This plate carries 35 kg of drives and switchgear in a cabinet. x from the cabinet's centre, z from the hall floor; mm.

- Rear wall: M5 at x ±316, z 920, 1480, 2040.
- Gland nut M50 on the rear wall: x 295, z 2140, 60 across flats, 7 thick.
- Door opening: clear from x −335 to 321, z 818.5 to 2138.5.
- M5 threads, centre (screw spacing):
  - four each: spindle drive −195/1885 (152 × 315); I/O −95/1520 (112 × 155)
  - two each, high at −x, low at +x: axis drives −30, 95, 220/1850 (92 × 245); magazine drive 75/1520 (52 × 155); contactor 205/1520 (72 × 95); resistor −210/1515 (52 × 175)
  - rails z 1055, 1275: x ±175
  - ducts z 950, 1160, 1390, 1660: x ±180
  - upright ducts x ±275.5: z 995, 1615
- Earth bar: M6 at x −238, −12, z 880.
- Screw tips project up to 8 behind the units.
- Besides their earth wires, drives shed interference through their backs. 120 a year.

The drives shed interference through their backs, so the plate must stay bare metal. Galvanised sheet does that without rusting, and needs no paint or masking.

All threads are cut in the plate itself, and the screw tips come through. So I bend it as a hat: the panel, 600 × 1250 mm, stands on two 28 mm side flanges and leaves 20 mm of air before the cabinet's wall. The longest tips reach about 6 mm into that gap.

The two steps also stiffen the panel along its whole height. That allows 2 mm sheet for 35 kg of equipment. An M5 thread has only two and a half turns in it, which is enough for units that hang in shear, and the large spindle drive has four screws.

Six screws through the flanges fix it to the wall. They lie outside the ducts, so a plate that has been wired on the bench can go in complete. Over its flanges it is 656 mm wide, just as wide as the door opening, so it goes in one edge first: turned by 10° it takes up 646 mm.

The top edge ends at z 2100, which clears the gland nut by 5 mm at any angle. At z 2110 a flat of the nut would just touch it, and a corner of the nut that points down reaches z 2105 and would strike the step at +x by up to 4 mm. The flange holes lie at z 920, 1480 and 2040, on the wall's threads. Their middle is 5 mm above the plate's, so the plate has a right way up.

The part in CadQuery (millimetres):

```python
"""Mounting plate. The cabinet's centre is at x = 975, and y runs from its rear wall (inner face at 1671) toward the door."""

import cadquery as cq

HALF_WIDTH = 1350
DEPTH = 2250
SHEET = 2


def row(count, pitch, middle=0):
    return [middle + (k - (count - 1) / 2) * pitch for k in range(count)]


def wide(width, middle=0):
    return middle - width / 2, middle + width / 2


def holes(y, d, points):
    """Cutters through the sheet whose face toward the door is at y, at points (x, z)."""
    return cq.Workplane("XZ", origin=(0, y, 0)).pushPoints(points).circle(d / 2).extrude(SHEET)


CLEARANCE = {5: 5.5}  # ISO 273, medium

WALL_END = 1665
CABINET_X = (600, HALF_WIDTH)
CABINET_Y = (WALL_END + 4, DEPTH)
MOUNT_X, MOUNT_Z, MOUNT_Y = wide(600, sum(CABINET_X) / 2), (850, 2100), CABINET_Y[0] + 24  # the top edge stays under the gland nut
SERVO_DRIVE, SPINDLE_DRIVE = (110, 260, 200), (170, 330, 230)
SERVO_DRIVES, SPINDLE_DRIVE_AT = [(x, 1850) for x in row(3, 125, 1070)], (780, 1885)
MAGAZINE_DRIVE, MAGAZINE_DRIVE_AT = (70, 170, 150), (1050, 1520)
CONTACTOR, CONTACTOR_AT = (90, 110, 86), (1180, 1520)
RESISTOR, RESISTOR_AT = (70, 190, 60), (765, 1515)
IO_UNIT = (130, 170, 70)
IO_UNIT_AT = (880, 1520)
MOUNT_SCREWS = [(x, z) for x in (MOUNT_X[0] - 16, MOUNT_X[1] + 16) for z in row(3, 560, 1480)]  # on the wall's threads


def drive_screws(size, at):
    """One at each corner; narrow units have two, on a diagonal."""
    corners = [(at[0] + x, at[1] - y) for x in wide(size[0] - 18) for y in wide(size[1] - 15)]
    return corners if size[0] > SERVO_DRIVE[0] else corners[::3]


HAT_LENGTH = 490
DUCT = (40, 80)
DUCT_LENGTH = 510
MOUNT_MIDDLE = sum(MOUNT_X) / 2

HAT_RAILS = (1055, 1275)
DUCT_LEVELS = {"Earth duct": 950, "Power duct": 1160, "Control duct": 1390, "Drive duct": 1660}
TRUNKS = wide(DUCT_LENGTH + DUCT[0] + 1, MOUNT_MIDDLE)
TRUNK_Z = (DUCT_LEVELS["Earth duct"] - 30, DUCT_LEVELS["Drive duct"] + 30)
TRUNK_LENGTH = TRUNK_Z[1] - TRUNK_Z[0]
EARTH_BAR = (850, 880)
EARTH_BAR_SIZE = (240, 12, 36)
HAT_RAIL_SCREWS = [(x, z) for z in HAT_RAILS for x in wide(HAT_LENGTH - 140, MOUNT_MIDDLE)]
DUCT_SCREWS = [(x, z) for z in DUCT_LEVELS.values() for x in wide(DUCT_LENGTH - 150, MOUNT_MIDDLE)]
TRUNK_SCREWS = [(x, z) for x in TRUNKS for z in wide(TRUNK_LENGTH - 150, sum(TRUNK_Z) / 2)]
EARTH_BAR_SCREWS = [(x, EARTH_BAR[1]) for x in wide(EARTH_BAR_SIZE[0] - 14, EARTH_BAR[0])]

DRIVE_SCREWS = [point for at in SERVO_DRIVES for point in drive_screws(SERVO_DRIVE, at)]
for size, at in (
    (SPINDLE_DRIVE, SPINDLE_DRIVE_AT),
    (MAGAZINE_DRIVE, MAGAZINE_DRIVE_AT),
    (CONTACTOR, CONTACTOR_AT),
    (RESISTOR, RESISTOR_AT),
    (IO_UNIT, IO_UNIT_AT),
):
    DRIVE_SCREWS += drive_screws(size, at)

wall, under = CABINET_Y[0] + SHEET, MOUNT_Y - SHEET
left, right = MOUNT_X

# Bent sheet, with an inside radius of one thickness
plate = (
    cq.Workplane("XY", origin=(0, 0, MOUNT_Z[0]))
    .polyline([
        (left - 28, wall),
        (left, wall),
        (left, under),
        (right, under),
        (right, wall),
        (right + 28, wall),
        (right + 28, wall + SHEET),
        (right + SHEET, wall + SHEET),
        (right + SHEET, MOUNT_Y),
        (left - SHEET, MOUNT_Y),
        (left - SHEET, wall + SHEET),
        (left - 28, wall + SHEET),
    ])
    .close()
    .extrude(MOUNT_Z[1] - MOUNT_Z[0])
    .edges("|Z and (not (<X or >X or <Y or >Y))")
    .fillet(SHEET)
    .edges("|Z and (<Y or >Y) and (not (<X or >X))")
    .fillet(2 * SHEET)
)

# Clearance holes in the flanges
plate = plate.cut(holes(wall + SHEET, CLEARANCE[5], MOUNT_SCREWS))

# Tapped holes
plate = plate.cut(holes(MOUNT_Y, 5, DRIVE_SCREWS + HAT_RAIL_SCREWS + DUCT_SCREWS + TRUNK_SCREWS))
plate = plate.cut(holes(MOUNT_Y, 6, EARTH_BAR_SCREWS))

result = plate
```
